To switch a toy robot on, a finger slides a small cap in a recess in its back; the cap moves the lever of a slide switch. The lever is 2 x 2 mm, stands 4 mm above the switch's body and travels 2 mm. The robot's wall is 1.5 mm thick there, its inner face 1.4 mm above the switch's body, with an opening of 7.7 x 5.4 mm centred on the travel. The robot's outer skin is about 7 mm above the wall's outer face, and the cap must stay below it, so that it isn't moved by accident. It may not come out, as children under three play with it. 50,000 a year.

A cap that is only pushed onto the lever could be pulled off and swallowed. This one has a flange of 11 x 7 mm under the wall, 1 mm thick in a gap of 1.4 mm, so it slides freely and can't pass the opening. At either end of travel the flange still overlaps the opening by 5.5 - 1 - 3.85 = 0.65 mm, which also keeps dirt out.

The part that shows is 4.8 mm square. The opening is 0.9 mm longer than cap plus travel, so the switch's own ends stop the motion and the wall never does. With a total height of 7.5 mm the cap stands 4.8 mm above the recess's floor: enough for a fingertip, and still below the skin.

A square pocket of 2.3 mm fits over the lever, and a thin round core above it keeps the top from sinking. It is moulded in white ABS and gated on the hidden flange.

CAD program (build123d, mm):

```python
"""Switch cap."""

import math
from build123d import *

DRAFT = 0.6  # bosses, ribs and bores
PLAY = 0.15  # a side, between mouldings
SWITCH_LEVER = (2, 2, 4)
CAP_W = 4.8
CAP_H = 4.8
CAP_HIGH = 7.5
CAP_ROOM = 6
CAP_FLANGE = (11, 7, 1)


def slope(degrees):
    return math.tan(math.radians(degrees))


def peg(tip, root, d, draft=DRAFT):
    """A boss, pin or cored hole: d across at its tip, growing toward its root."""
    way = Vector(root) - Vector(tip)
    plane = Plane(origin=tip, z_dir=way)
    if draft:
        return Solid.make_cone(d / 2, d / 2 + way.length * slope(draft), way.length, plane)
    return Solid.make_cylinder(d / 2, way.length, plane)


long, wide, thick = CAP_FLANGE
with BuildPart() as cap:
    with BuildSketch():
        RectangleRounded(long, wide, 1)
    extrude(amount=thick)
    with BuildSketch(Plane.XY.offset(thick)):
        RectangleRounded(CAP_W, CAP_H, 0.6)
    with BuildSketch(Plane.XY.offset(CAP_HIGH)):
        RectangleRounded(CAP_W - 0.2, CAP_H - 0.2, 0.6)
    loft()
    fillet(cap.faces().sort_by(Axis.Z)[-1].edges(), 0.4)
    with BuildSketch():
        Rectangle(SWITCH_LEVER[0] + 2 * PLAY, SWITCH_LEVER[1] + 2 * PLAY)
    extrude(amount=SWITCH_LEVER[2], taper=DRAFT, mode=Mode.SUBTRACT)
    add(peg((0, 0, CAP_ROOM), (0, 0, 0), 1.6), mode=Mode.SUBTRACT)  # cored above the lever

result = cap.part
```
